This shaft carries a servo motor's rotor and is its output. Zero is the motor's mounting face, plus is toward the driven end.

At +10 to +40 it is 16 h6, with a keyway for a 5 mm key to ISO 773 and an M5 end hole. An optional lip seal runs on 18 mm at -3 to +4. A 20 x 14 bearing sits at -21 to -7 and pushes backward. A 15 x 11 bearing sits at -102.5 to -91.5, fixed both ways with a 15 x 1 circlip behind. Between them come 45 mm of steel sheets, from -28.75 to -73.75, with a 23 mm bore and a 4 mm tab, and a pressed ring 6 thick at each end. The encoder hub has an 8 H6 bore from -106.5 to -114.6, a 2 x 2 x 6 key and an M3 screw.

It bears 490 N across at the tip, 98 N along and 8.92 N m. Make 20,000 a year.

The worst bending at the output end is 490 N x 30 mm at its shoulder. On the 15.6 mm left by the grinding relief that is 39 MPa, and the 18 mm collar at the front bearing sees as much, so plain C45 is enough, turned from bar and ground on five seats. The optional seal needs more: on a collar left turned and soft, its lip would leak and wear a track. Shafts for motors with the seal therefore have the 18 mm collar induction-hardened to at least 45 HRC, before any seat is ground, and then plunge-ground without lead to Ra 0.2 to 0.8, from -4 to +5. That covers the seal with 1 mm to spare at each end and stops 2 mm short of the step at -6, so the collar needs no relief groove. The other shafts keep the soft collar and can't take a seal later.

The diameters fall both ways from one 27 mm shoulder. The front bearing is pressed on from the front and stops against it. The rings and sheets come from behind, onto 23, and stop on its other side. A 19.2 neck then forms the shoulder for the rear bearing, and a groove takes the circlip.

The bearing seats are 0.005 over size, so the turning inner rings can't creep. The encoder's stub is 7.992, which slides into the hub with almost no play. Each ground seat has a relief groove 1.1 wide, so the wheel can reach its shoulder.

All three keyways lie on one side, so they are milled in one set-up, and output key, magnets and encoder keep a fixed angle to each other.

The model, in build123d:

```python
"""Shaft."""

from math import radians, tan
from build123d import *

FRAME_FRONT = -29.5
FRAME_REAR = -73
LEAD_IN = 0.3
NOSE_R = 0.4  # in turned corners
M2_5, M3, M4, M5 = 2.5, 3, 4, 5
PITCH = {M2_5: 0.45, M3: 0.5, M4: 0.7, M5: 0.8}
TAP_RUN_OUT = 3  # pitches of drilled hole under a blind thread
SHAFT_D, SHAFT_END, SHAFT_CHAMFER = 16, 40, 0.8
KEY_W = 5
KEY_DEPTH = 3
KEY_FROM = 16.5
COLLAR_D, COLLAR_END = 18, 10  # for a lip seal: hardened to 45 HRC or more, then plunge-ground from -4 to +5, clear of the step
END_THREAD = 12
FRONT_BEARING, FRONT_BEARING_AT = (20, 47, 14), -21  # 6204
REAR_BEARING, REAR_BEARING_AT = (15, 35, 11), -102.5  # 6202
BEARING_GRIP, GRIND_RELIEF = 0.005, 0.2  # the middle of k5; the bearings have clearance C3
SHOULDER_D, CORE_SEAT_D, NECK_D = 27, 23, 19.2
CORE_KEY_W, CORE_KEY_DEPTH = 4, 1.8
CLIP_GROOVE_D = 14.3
CLIP_GROOVE_W = 1.1
STUB_D, STUB_PLAY, STUB_FROM, STUB_END, STUB_THREAD = 8, 0.008, -106.5, -114, 10.5  # g5 in the hub's H6
HUB_KEY_W = 2
HUB_KEY_DEPTH = 1.2
HUB_KEY_FROM = -107.5
SHEET, SHEETS = 0.5, 90
BALANCE_T = 6
STACK = SHEET * SHEETS
STACK_FRONT = (FRAME_FRONT + FRAME_REAR + STACK) / 2
STACK_REAR = STACK_FRONT - STACK
CORE_SEAT_FROM, CORE_SEAT_TO = STACK_FRONT + BALANCE_T, STACK_REAR - BALANCE_T
REAR_BEARING_FRONT = REAR_BEARING_AT + REAR_BEARING[2]


def outline(points, plane=Plane.XY):
    """A polygon; a third number rounds that corner."""
    area = sum(a[0] * b[1] - a[1] * b[0] for a, b in zip(points, [*points[1:], points[0]]))
    with BuildSketch(plane) as sketch:
        Polygon(*[p[:2] for p in (points if area > 0 else points[::-1])], align=None)
        for x, y, radius in (p for p in points if len(p) == 3):
            fillet(sketch.vertices().sort_by_distance((x, y, 0))[0], radius)
    return sketch.sketch


def profile(points):
    """The half section (radius, z) of a round body."""
    return outline(points, Plane.XZ)


def drill_depth(size, thread):
    return thread + TAP_RUN_OUT * PITCH[size]


def tapped_hole(size, thread):
    """A blind tapped hole from z = 0 downward, with the drill's point."""
    core, depth = (size - PITCH[size]) / 2, drill_depth(size, thread)
    with BuildPart() as hole:
        revolve(profile([(0, 0), (size / 2, 0), (size / 2, -thread), (core, -thread), (core, -depth), (0, -depth - core * tan(radians(20)))]), Axis.Z)
    return hole.part


def ring(outer, bore, height):
    with BuildPart() as part:
        with BuildSketch():
            Circle(outer / 2)
            Circle(bore / 2, mode=Mode.SUBTRACT)
        extrude(amount=height)
    return part.part


FRONT_JOURNAL_D, REAR_JOURNAL_D = FRONT_BEARING[0] + BEARING_GRIP, REAR_BEARING[0] + BEARING_GRIP
STUB_SEAT_D = STUB_D - STUB_PLAY
FRONT_JOURNAL_FROM = FRONT_BEARING_AT + FRONT_BEARING[2] + 1
SHAFT_FRONT_PATH = [
    (SHAFT_D / 2 - SHAFT_CHAMFER, SHAFT_END), (SHAFT_D / 2, SHAFT_END - SHAFT_CHAMFER), (SHAFT_D / 2, COLLAR_END),
    (COLLAR_D / 2 - 0.5, COLLAR_END), (COLLAR_D / 2, COLLAR_END - 1), (COLLAR_D / 2, FRONT_JOURNAL_FROM, NOSE_R),
    (FRONT_JOURNAL_D / 2 - 0.4, FRONT_JOURNAL_FROM), (FRONT_JOURNAL_D / 2, FRONT_JOURNAL_FROM - 0.8), (FRONT_JOURNAL_D / 2, FRONT_BEARING_AT),
    (SHOULDER_D / 2 - LEAD_IN, FRONT_BEARING_AT), (SHOULDER_D / 2, FRONT_BEARING_AT - LEAD_IN)]
SHAFT_REAR_PATH = [
    (STUB_SEAT_D / 2 - 0.5, STUB_END), (STUB_SEAT_D / 2, STUB_END + 0.5), (STUB_SEAT_D / 2, STUB_FROM),
    (REAR_JOURNAL_D / 2 - 0.4, STUB_FROM), (REAR_JOURNAL_D / 2, STUB_FROM + 0.8), (REAR_JOURNAL_D / 2, REAR_BEARING_FRONT),
    (NECK_D / 2 - LEAD_IN, REAR_BEARING_FRONT), (NECK_D / 2, REAR_BEARING_FRONT + LEAD_IN), (NECK_D / 2, CORE_SEAT_TO - 1, NOSE_R),
    (CORE_SEAT_D / 2 - 0.4, CORE_SEAT_TO - 1), (CORE_SEAT_D / 2, CORE_SEAT_TO), (CORE_SEAT_D / 2, CORE_SEAT_FROM),
    (SHOULDER_D / 2 - LEAD_IN, CORE_SEAT_FROM), (SHOULDER_D / 2, CORE_SEAT_FROM + LEAD_IN)]
GROUND_SEATS = [
    (SHAFT_D, SHAFT_END, COLLAR_END), (FRONT_JOURNAL_D, FRONT_JOURNAL_FROM, FRONT_BEARING_AT),
    (REAR_JOURNAL_D, STUB_FROM, REAR_BEARING_FRONT), (CORE_SEAT_D, CORE_SEAT_TO - 1, CORE_SEAT_FROM), (STUB_SEAT_D, STUB_END, STUB_FROM)]
SHAFT_GROOVES = [(round(d) - 2 * GRIND_RELIEF, shoulder if end > shoulder else shoulder - CLIP_GROOVE_W) for d, end, shoulder in GROUND_SEATS] + [(CLIP_GROOVE_D, REAR_BEARING_AT - CLIP_GROOVE_W)]
KEYWAYS = [  # wide, floor, closed end, open end
    (KEY_W, SHAFT_D / 2 - KEY_DEPTH, KEY_FROM, SHAFT_END + KEY_W),
    (CORE_KEY_W, CORE_SEAT_D / 2 - CORE_KEY_DEPTH, STACK_FRONT + CORE_KEY_W / 2 + 0.5, CORE_SEAT_TO - 1 - CORE_KEY_W),
    (HUB_KEY_W, STUB_D / 2 - HUB_KEY_DEPTH, HUB_KEY_FROM, STUB_END - HUB_KEY_W)]


def key_outline(width, floor, start, end):
    with BuildSketch(Plane.YZ.offset(floor)) as sketch:
        with Locations((0, (start + end) / 2)):
            SlotOverall(abs(end - start), width, rotation=90)
    return sketch.sketch


with BuildPart() as part:
    revolve(profile([(0, SHAFT_END), *SHAFT_FRONT_PATH, *SHAFT_REAR_PATH[::-1], (0, STUB_END)]), Axis.Z)
    for d, z in SHAFT_GROOVES:
        with Locations((0, 0, z)):
            add(ring(SHOULDER_D, d, CLIP_GROOVE_W), mode=Mode.SUBTRACT)
    for width, floor, start, end in KEYWAYS:
        extrude(key_outline(width, floor, start, end), amount=width, mode=Mode.SUBTRACT)
    with Locations((0, 0, SHAFT_END)):
        add(tapped_hole(M5, END_THREAD), mode=Mode.SUBTRACT)
        Cone(M5 / 2, M5 / 2 + 0.5, 0.5 / tan(radians(30)), align=(Align.CENTER, Align.CENTER, Align.MAX), mode=Mode.SUBTRACT)
    with Locations(Pos(0, 0, STUB_END) * Rot(180, 0, 0)):
        add(tapped_hole(M3, STUB_THREAD), mode=Mode.SUBTRACT)
        Cone(M3 / 2, M3 / 2 + 0.5, 0.5 / tan(radians(30)), align=(Align.CENTER, Align.CENTER, Align.MAX), mode=Mode.SUBTRACT)

result = part.part
```
